Between two links of a hand-swung jib sits a fork, and this part is its core. It keeps the two fork plates apart and makes them work as one beam.

Requirements, with x along the link from the face of the fork's root flange:
- Fork plates: 120 mm wide, inner faces 150 mm apart, level, centred on the link.
- A cross plate for the rubber buffers stands at x = 129.6 mm.
- M12 bolt heads stand on the root flange, 68 mm either side of the middle, and need room for a socket.
- With the outer link straight, the root bends with 2.2 kN m and shears with 1.8 kN. With it square to the side, the fork is twisted by 1.65 kN m. Both are brief peaks in a hard stop.
- Twist shows as sag at the end of a 1 m link, so it should stay under 1 mrad.
- Yearly need: 100.

Twist decides the form. The plates take the bending as a pair of flanges, but only a closed section is stiff against 1.65 kN m of twist. A piece of rectangular tube gives that with two saw cuts.

The tube is 80 x 150 mm with 5 mm walls, in S355, 129.6 mm long. Its height fills the gap between the plates, and its length reaches from root flange to buffer plate. All four are welded to it.

Shear stress from twist is 1.65 kN m / (2 x 75 x 145 x 5 mm³) = 15 MPa. The piece twists by about 0.5 mrad, or 0.5 mm at the end of the outer link. The 1.8 kN of shear adds little over 1 MPa in the side walls.

At 80 mm wide, the tube leaves 20 mm of each fork plate free along both sides for a fillet weld, and keeps 17 mm from the bolt heads.

The model, in build123d:

```python
"""Fork web."""

from math import cos, radians, sin
from build123d import *

T13 = 12.7
T16 = 15.88
INNER_REACH = 1100
FOLD = 150
BUFFER_D = BUFFER_H = 25
LINK_W = 100
LINK_WALL = 5
LINK_END = 730
FORK_GAP = 150
FORK_ROOT = LINK_END + 2 * T16
BUFFER_Y = 40
BUFFER_FACE = INNER_REACH - (40 + (BUFFER_Y + BUFFER_D / 2) * cos(radians(180 - FOLD))) / sin(radians(180 - FOLD)) - BUFFER_H
CUT = Mode.SUBTRACT


def box_section(width, height, wall, plane=Plane.XY):
    with BuildSketch(plane) as sketch:
        RectangleRounded(width, height, 1.5 * wall)
        RectangleRounded(width - 2 * wall, height - 2 * wall, 0.5 * wall, mode=CUT)
    return sketch.sketch


with BuildPart() as part:
    extrude(box_section(LINK_W - 20, FORK_GAP, LINK_WALL, Plane.YZ), BUFFER_FACE - T13 - FORK_ROOT)

result = part.part
```
